- Front bumper of a round robot vacuum cleaner. It covers the front half, moves 4 mm back when touched and may sway 2.5 mm each way.
- Datum: the bumper's own upright axis at rest, floor at z 0, bearings from the nose. The robot's axis lies 4 mm behind.
- Frame: ledge at z 69.8 out to R168, with a skirt of R156.5 rising from it, both about the robot's axis. The cover above starts at z 73.
- Chassis stop ribs: R171.45 about the robot's axis, z 22.8 to 29, bearings ±14 and ±20.
- Retaining strips below: top at z 22.6, R165.5 to 173, with 2.2 mm thread-forming screws at R170.5, bearings ±10, ±37, ±64 and ±84.5. There are three strips, 2.4 mm thick, with gaps of 1.5° between them at bearings ±40.
- Sensor panes: 137 x 40 at the nose, z 49.6; 47 x 17.5 at ±74.3, z 51.
- Sensor wires run inside at z 57.
- Knock: 4.05 kg at 0.3 m/s.
- 200,000 a year, in view.

The knock carries 0.5 x 4.05 x 0.3² = 0.18 J, again and again, on a visible face. I use injection-moulded PC-ABS with a 2.2 mm wall, which is tough and takes a good surface.

At the height of the chassis ribs the wall's inside radius is about 171.45, the same as theirs, so the ribs take the blow at the end of the 4 mm stroke. A flange runs inward at the top, 0.7 mm over the frame's ledge at its inner edge. It closes the gap and stiffens the long upper edge between the ends.

At the bottom a lip steps out to R175.5. It touches obstacles first and covers the edge of the retaining strips with 0.25 mm to spare. Eight bosses of 5.2 mm grow partly out of the wall and take the strips' screws.

The front opening is 0.5 mm larger than its pane. Small jaws inside hold the wires. The windows need slides in the mould. So do the bosses, the ribs between the strips and the jaws: they stand up to 3.5 mm inward below the flange and would trap a core that draws down, so the mould also needs an inner slide from the bosses' tops at z 27.8 up to the flange. It draws straight back, the way the jaws' sides run; below it the bosses and ribs draw down.

CAD program (build123d, mm):

```python
"""Bumper."""

import math
from itertools import groupby
from build123d import *

WALL = 2.2
DRAFT = 0.6
DECK = 73
LEDGE = 69.8
SKIRT_R = 156.5
PILOT_S = 1.75
BOSS_S = 5.2


def both(*points):
    return [(side * x, y) for x, y in points for side in (1, -1)]


def polar(radius, angle, centre=(0, 0)):
    return centre[0] + radius * math.cos(math.radians(angle)), centre[1] + radius * math.sin(math.radians(angle))


def bearing_of(radius, bearing, centre=(0, 0)):
    return polar(radius, bearing - 90, centre)


def heading(a, b):
    return math.degrees(math.atan2(b[1] - a[1], b[0] - a[0]))


BUMPER_R = 173.5
BUMPER_LIP_R = 175.5
BUMPER_Z = (19, 77)
BUMPER_END = 89.7
BUMPER_IN = BUMPER_R - WALL
FRONT_WINDOW = (137, 40, 5)
FRONT_WINDOW_Z = 49.6
SIDE_WINDOW, SIDE_WINDOW_Z, SIDE_WINDOW_AT = (47, 17.5, 2.2), 51, 74.3
ARC_Z = (20.2, 22.6)
ARC_SPLIT = 40
ARC_SCREW_R = 170.5
ARC_SCREWS = (10, 37, 64, 84.5)
ARC_BOSS_TOP = 27.8
BUMPER_SWAY = 2.5
BUMPER_CLIPS, BUMPER_LEAD = (90, 124, 149), (169.4, 57)  # x of the clips inside the bumper; radius and height of the lead in them


def polygon(*corners):
    """Corners (x, y), or (x, y, radius) where one is rounded."""
    with BuildSketch() as sketch:
        with BuildLine():
            Polyline(*[c[:2] for c in corners], close=True)
        make_face()
        for x, y, radius in (c for c in corners if len(c) > 2):
            fillet(sketch.vertices().sort_by_distance((x, y, 0))[0], radius)
    return sketch.face()


def rect(x0, x1, y0, y1, radius=0):
    with BuildSketch() as sketch, Locations(((x0 + x1) / 2, (y0 + y1) / 2)):
        RectangleRounded(abs(x1 - x0), abs(y1 - y0), radius) if radius else Rectangle(abs(x1 - x0), abs(y1 - y0))
    return sketch.face()


def plate(width, height, radius=0, at=(0, 0)):
    return rect(at[0] - width / 2, at[0] + width / 2, at[1] - height / 2, at[1] + height / 2, radius)


def disc(diameter, at=(0, 0)):
    return Face(Wire.make_circle(diameter / 2, Plane((*at, 0))))


def discs(diameter, points):
    return [disc(diameter, at) for at in points]


def hull(*circles):
    """The line of a belt round circles (x, y, radius)."""
    ring = [c for c, _ in groupby(max(circles, key=lambda c: polar(c[0], k)[0] + polar(c[1], k)[1] + c[2]) for k in range(360))]
    ring = ring[:-1] if ring[0] == ring[-1] else ring
    pairs = list(zip(ring, ring[1:] + ring[:1]))
    ways = [heading(a, b) - math.degrees(math.acos((a[2] - b[2]) / math.dist(a[:2], b[:2]))) for a, b in pairs]
    with BuildSketch() as sketch:
        with BuildLine():
            for (a, b), way, before in zip(pairs, ways, ways[-1:] + ways):
                CenterArc(a[:2], a[2], before, (way - before) % 360)
                Line(polar(a[2], way, a), polar(b[2], way, b))
        make_face()
    return sketch.face()


def slot(a, b, width):
    return hull((*a, width / 2), (*b, width / 2))


def sector(inner, outer, first, last):
    """Part of a ring between two bearings."""
    with BuildSketch() as sketch:
        with BuildLine():
            for radius in (inner, outer):
                CenterArc((0, 0), radius, first - 90, last - first)
            for end in (first, last):
                Line(bearing_of(inner, end), bearing_of(outer, end))
        make_face()
    return sketch.face()


ALONG_X = Plane.YZ  # sketches in (y, z), depths in x
ALONG_Y = Plane.XZ  # sketches in (x, z), depths in -y


def drafted(outlines, start, end, lean=DRAFT, on=Plane.XY):
    """Prisms on the outlines from start to end, which narrow by lean degrees."""
    prisms = []
    for face in (f for o in (outlines if isinstance(outlines, list) else [outlines]) for f in o.faces()):
        prism = Solid.extrude(Pos(0, 0, start) * face, (0, 0, end - start))
        if lean:
            sides = [f for f in prism.faces() if abs(f.normal_at().Z) < 0.5]
            prism = prism.draft(sides, Plane((0, 0, start), z_dir=(0, 0, end - start)), lean)
        prisms.append(on.location * prism)
    return prisms


def pad(outlines, start, end, lean=DRAFT, on=Plane.XY):
    add(drafted(outlines, start, end, lean, on))


def pocket(outlines, start, end, lean=DRAFT, on=Plane.XY):
    add(drafted(outlines, start, end, lean, on), mode=Mode.SUBTRACT)


def holes(diameter, points, start, end, on=Plane.XY):
    pocket(discs(diameter, points), start, end, 0, on)


def turned(*profile, at=(0, 0), first=90, last=450):
    """A profile of (r, z) turned about an upright axis, from one bearing to another."""
    return Pos(*at) * Rot(0, 0, first - 90) * Solid.revolve(Plane.XZ * polygon(*profile), last - first, Axis.Z)


def bumper_windows():
    """The openings for the front pane, the left one and the right one."""
    front = plate(FRONT_WINDOW[0] + 0.5, FRONT_WINDOW[1] + 0.5, FRONT_WINDOW[2] + 0.2, (0, FRONT_WINDOW_Z))
    width, height, corner = SIDE_WINDOW
    ends = [bearing_of(r, SIDE_WINDOW_AT + s * math.degrees(math.asin((width / 2 + 0.25) / r)))[1] for r, s in ((BUMPER_R, -1), (BUMPER_IN, 1))]
    side = rect(*ends, SIDE_WINDOW_Z - height / 2 - 0.3, SIDE_WINDOW_Z + height / 2 + 0.3, corner + 0.1)
    return drafted(front, BUMPER_R + 1, BUMPER_R - 17, DRAFT, ALONG_Y) + [drafted(side, s * BUMPER_R, s * (BUMPER_R - 20), DRAFT, ALONG_X)[0] for s in (1, -1)]


def arc_screws(*bearings):
    return [bearing_of(ARC_SCREW_R, b) for b in bearings]


ALL_ARC_SCREWS = arc_screws(*ARC_SCREWS[:2], *[-b for b in ARC_SCREWS[:2]], *ARC_SCREWS[2:], *[-b for b in ARC_SCREWS[2:]])

(low, high), lip, outer, inner, flange = BUMPER_Z, BUMPER_LIP_R, BUMPER_R, BUMPER_IN, SKIRT_R - 0.5
profile = [(lip - 0.6, low), (lip, low + 0.6), (lip - 0.1, low + 5.2), (outer + 0.25, low + 6.2), (outer - 0.3, high - 0.5), (outer - 0.8, high),
           (inner - 0.5, high), (inner - 0.9, 72.5, 2.4), (flange, 72.4), (flange, LEDGE + 0.7), (inner - 0.25, LEDGE + 0.2, WALL / 2), (inner + 0.2, ARC_Z[1]), (lip - 2.25, ARC_Z[1]), (lip - 2.2, low)]
with BuildPart() as bumper:
    add(turned(*profile, first=-BUMPER_END, last=BUMPER_END))
    add(bumper_windows(), mode=Mode.SUBTRACT)
    pocket(slot(*both((BUMPER_SWAY, 0)), 2 * SKIRT_R + 0.2), LEDGE, DECK, 0)  # the flange meets the frame's skirt at the end of any stroke
    pad(discs(BOSS_S, ALL_ARC_SCREWS), ARC_BOSS_TOP, ARC_Z[1])
    holes(PILOT_S, ALL_ARC_SCREWS, ARC_Z[1], ARC_BOSS_TOP + 1.5)
    pad([sector(168.2, lip - 1.9, s * ARC_SPLIT - 0.65, s * ARC_SPLIT + 0.65) for s in (1, -1)], ARC_Z[0], ARC_Z[1] + 1, 0)
    pad([sector(168.2, inner + 1, s * ARC_SPLIT - 0.65, s * ARC_SPLIT + 0.65) for s in (1, -1)], ARC_BOSS_TOP, ARC_Z[1], 0)  # locate the arcs
    band = turned((inner - 3, 50), (inner + 0.5, 50), (inner + 0.5, 64), (inner - 3, 64), first=-80, last=80)
    jaws = [plate(5, 1.4, 0, (x, z + s * 1.2)) for x, z in both(*[(x, BUMPER_LEAD[1]) for x in BUMPER_CLIPS]) for s in (1, -1)]  # clips for the side sensors' leads
    add([jaw & band for jaw in drafted(jaws, 0, lip, 0, ALONG_Y)])

result = bumper.part
```
